- Carries the timer of a trap's exit and locks the hatch's bolt.
- Datum: hinge line, middle; depth counts from this plate's back.
- Frame behind: four 3.1 mm holes, 77 × 50 mm apart, centred at height 97.5. The timer is centred there too: 6 mm spindle, two M3 threads 28 mm apart, level.
- Keep open: 94 mm wide to height 62, rising to 68 over the middle 40 mm. The hatch's top closes against the front.
- Rivet heads, 9.5 mm across, at (±60, 13), (−60, 113.5), (60, 110.5).
- Bolt: 2.5 mm wire, height 46, depth 3.0, 63 N outward. Its ends are at x = −40 and 55; it slides 12 mm left. Its left hook has an upright at x = −56.5, reaching 21 mm down; this must be blocked until lifted.
- Left of x = 15, a roof edge at height 135 must overlap the plate by 2 mm.
- Rain. 30,000 a year.

One stamping holds timer and bolt, so their positions come from one die. It is 1.2 mm galvanised DX51D, made in a progressive die.

Beside the opening, two ears 25 mm high are bent forward as keepers. The bent bolt comes in from the front, held 12 mm to the left so that its ends clear both ears, and then slides into their slots. The front of each slot is 0.15 mm from the bolt, and an outward push pulls on the ear in its own plane.

A third ear, 10 mm high, stands 1.25 mm to the left of the hanging hook and blocks it until it is lifted.

The plate starts at height 32, above the lower rivet heads, and narrows from 122 to 100 mm near the top to pass the upper ones by 5 mm. It ends at height 137, so the roof's edge overlaps it by 2 mm.

The model, in FreeCAD:

```python
"""Timer plate."""

import FreeCAD as App
import Part
from FreeCAD import Vector

RELIEF = 1
PLATE, PLATE_R, HEAVY = 1, 1, 1.2  # sheet of roof and hatch, its bend radius, and the sheet of timer and backing plates
FLANGE_BOTTOM = 157.5
RIVET_HOLE = 3.1
HINGE_Z = 22.5
ROOF_LAP = 2
UNDER_ROOF = FLANGE_BOTTOM + ROOF_LAP - HINGE_Z  # the plates end behind the roof's flange
HATCH_W = 92
HATCH_GAP = 1
OPENING_TOP, ARCH = 62, (20, 68)  # the opening rises behind the tongue, up to the timer's cover
TIMER_PLATE_W, TIMER_PLATE_NECK, TIMER_PLATE_STEP, TIMER_PLATE_BOTTOM = 122, 100, 97, 32
KEEPER_X, KEEPER_H, KEEPER_SLOT, EAR_L, EAR_CORNER, GUARD_X, GUARD_H = 49.2, 25, 3.3, 8, 3, 58, 10
BOLT_D = 2.5
BOLT_AT = 46
BOLT_OUT = 4
BOLT_PLAY = 0.15
TIMER_AT = 97.5
TIMER_RIVETS = (77, 50)
TIMER_SCREWS = 28
SPINDLE_D = 6


def flange(x, y, direction, width, length, t, radius, corner):
    """A leg bent up from the sheet's edge at (x, y), toward +x or -x, its far corners cut off."""
    outer = t + radius
    top = outer + length
    bend = 0.5 ** 0.5

    def point(out, z):
        return Vector(x + direction * out, y - width / 2, z)

    profile = Part.Wire([
        Part.Arc(point(0, 0), point(outer * bend, outer * (1 - bend)), point(outer, outer)).toShape(),
        Part.LineSegment(point(outer, outer), point(outer, top)).toShape(),
        Part.LineSegment(point(outer, top), point(radius, top)).toShape(),
        Part.LineSegment(point(radius, top), point(radius, outer)).toShape(),
        Part.Arc(point(radius, outer), point(radius * bend, outer - radius * bend), point(0, t)).toShape(),
        Part.LineSegment(point(0, t), point(0, 0)).toShape(),
    ])
    leg = Part.Face(profile).extrude(Vector(0, width, 0))
    corners = [e for e in leg.Edges if e.CenterOfMass.z > top - 0.01 and e.BoundBox.YLength < 0.01]
    return leg.makeChamfer(corner, corners)


def bolt_slot(x, y, length, width):
    """The bolt's way along x, open toward the back."""
    z = BOLT_OUT - PLATE + BOLT_PLAY + (BOLT_D - width) / 2
    start = x - length / 2
    right, left = Vector(start, y + width / 2, z), Vector(start, y - width / 2, z)
    down = Vector(0, 0, -BOLT_OUT)
    profile = Part.Wire([
        Part.LineSegment(left + down, right + down).toShape(),
        Part.LineSegment(right + down, right).toShape(),
        Part.Arc(right, Vector(start, y, z + width / 2), left).toShape(),
        Part.LineSegment(left, left + down).toShape(),
    ])
    return Part.Face(profile).extrude(Vector(length, 0, 0))


wide, neck = TIMER_PLATE_W / 2, TIMER_PLATE_NECK / 2
side = [ARCH, (HATCH_W / 2 + HATCH_GAP, OPENING_TOP), (KEEPER_X, OPENING_TOP), (KEEPER_X, TIMER_PLATE_BOTTOM), (wide, TIMER_PLATE_BOTTOM),
        (wide, TIMER_PLATE_STEP - 2), (neck, TIMER_PLATE_STEP + 3), (neck, UNDER_ROOF)]
outline = [Vector(x, y, 0) for x, y in side + [(-x, y) for x, y in reversed(side)]]
plate = Part.Face(Part.makePolygon(outline + outline[:1])).extrude(Vector(0, 0, HEAVY))
plate = plate.makeFillet(7, [
    e for e in plate.Edges
    if e.BoundBox.ZLength > HEAVY / 2 and (e.CenterOfMass.y > ARCH[1] + 1 or e.CenterOfMass.x > KEEPER_X + 1)
])
plate = plate.cut(Part.makeBox(wide - GUARD_X, GUARD_H + 2 * RELIEF, HEAVY, Vector(-wide, TIMER_PLATE_BOTTOM, 0)))

holes = [Part.makeCylinder(SPINDLE_D / 2 + 1, HEAVY, Vector(0, TIMER_AT, 0))]
for s in (-1, 1):
    holes.append(Part.makeCylinder(1.7, HEAVY, Vector(s * TIMER_SCREWS / 2, TIMER_AT, 0)))
    for v in (-1, 1):
        holes.append(Part.makeCylinder(RIVET_HOLE / 2, HEAVY, Vector(s * TIMER_RIVETS[0] / 2, TIMER_AT + v * TIMER_RIVETS[1] / 2, 0)))
plate = plate.cut(holes)

for s in (-1, 1):
    keeper = flange(s * KEEPER_X, TIMER_PLATE_BOTTOM + KEEPER_H / 2, -s, KEEPER_H, EAR_L, HEAVY, PLATE_R, EAR_CORNER)
    plate = plate.fuse(keeper).cut(bolt_slot(s * KEEPER_X, BOLT_AT, 5 * PLATE, KEEPER_SLOT))
# the guard stands close beside the hook of the hanging bolt, which must be lifted before it slides
plate = plate.fuse(flange(-GUARD_X, TIMER_PLATE_BOTTOM + GUARD_H / 2, -1, GUARD_H, EAR_L, HEAVY, PLATE_R, 1.5))

result = plate.removeSplitter()
Part.show(result)
```
